To clamp a top jaw on a chuck's sliding carrier, two M12 screws 25 mm apart pull up on this part, each tightened to 108 N m, or about 45 kN. It slides by hand in a T-slot: from the slot's floor, the lower part is 21.5 mm wide and 9.5 mm high, and above it a 14 mm wide opening continues into a key groove in the top jaw, whose roof is at 22.5 mm; the screws reach down to 2.5 mm. The opening's closed end has 5 mm corner radii, 68.5 mm from the open end; the lower part's has 8 mm corner radii, 70 mm from the open end. Jaws are reset often, in coolant, and 3,600 are needed a year.

Two screws pull with 90 kN together, so the threads and the foot need a strong steel. 42CrMo4 is milled from pre-hardened square bar, which avoids distortion from later hardening, then tapped and blackened.

One nut carries both threads, so their 25 mm spacing is fixed and the jaw finds its place at once. At 46.5 mm long it keeps nearly 5 mm of steel beyond each thread.

The foot is 20.5 mm wide and 8.5 mm high. It bears on about 3.2 mm along each side, some 280 mm², so full tightening gives about 320 MPa. The neck is 13.95 mm wide for a close slide, and the nut is 20.5 mm high, which leaves 1 mm under the key groove's roof when pulled up.

Corners are rounded to 5 mm to match the opening's end; at the foot they still clear the lower part's 8 mm corners, by just under 0.1 mm. The 14 mm opening leaves only 1 mm of wall beside the M12 threads in the neck, which is the price of that slot.

The part in FreeCAD (millimetres):

```python
"""T-nut; heights from its underside, which is 1 mm above the slot's floor when pulled up."""

import FreeCAD as App
import Part
from FreeCAD import Vector

PLAY = 0.05                  # close slides and pilots; it comes off the inner piece
LEAD = 0.5                   # lead-in and edge chamfers
M12 = (12, 1.75, 10.2)
KEY_W = 14
JAW_HOLE_PITCH = 25
NUT_L, NUT_W, NUT_H, NUT_FOOT, NUT_CORNER = 46.5, 20.5, 20.5, 8.5, 5


def mirrored(half):
    """A closed outline from its right half."""
    return [*half, *[(-u, v) for u, v in reversed(half)], half[0]]


neck, foot = (KEY_W - PLAY) / 2, NUT_W / 2
outline = mirrored([(foot - LEAD, 0), (foot, LEAD), (foot, NUT_FOOT), (neck, NUT_FOOT), (neck, NUT_H - LEAD), (neck - LEAD, NUT_H)])
profile = Part.Face(Part.makePolygon([Vector(-NUT_L / 2, y, z) for y, z in outline]))
nut = profile.extrude(Vector(NUT_L, 0, 0))

for z, height, half in ((0, NUT_FOOT, foot), (NUT_FOOT, NUT_H, neck)):
    rounded = Part.makeBox(NUT_L, 2 * half, height, Vector(-NUT_L / 2, -half, z))
    upright = [e for e in rounded.Edges if e.BoundBox.ZLength > height / 2]
    rounded = rounded.makeFillet(NUT_CORNER, upright)
    block = Part.makeBox(NUT_L, NUT_W, height, Vector(-NUT_L / 2, -NUT_W / 2, z))
    nut = nut.cut(block.cut(rounded))

for x in (-JAW_HOLE_PITCH / 2, JAW_HOLE_PITCH / 2):
    nut = nut.cut(Part.makeCylinder(M12[0] / 2, NUT_H + 2, Vector(x, 0, -1)))

result = nut.removeSplitter()
Part.show(result)
```
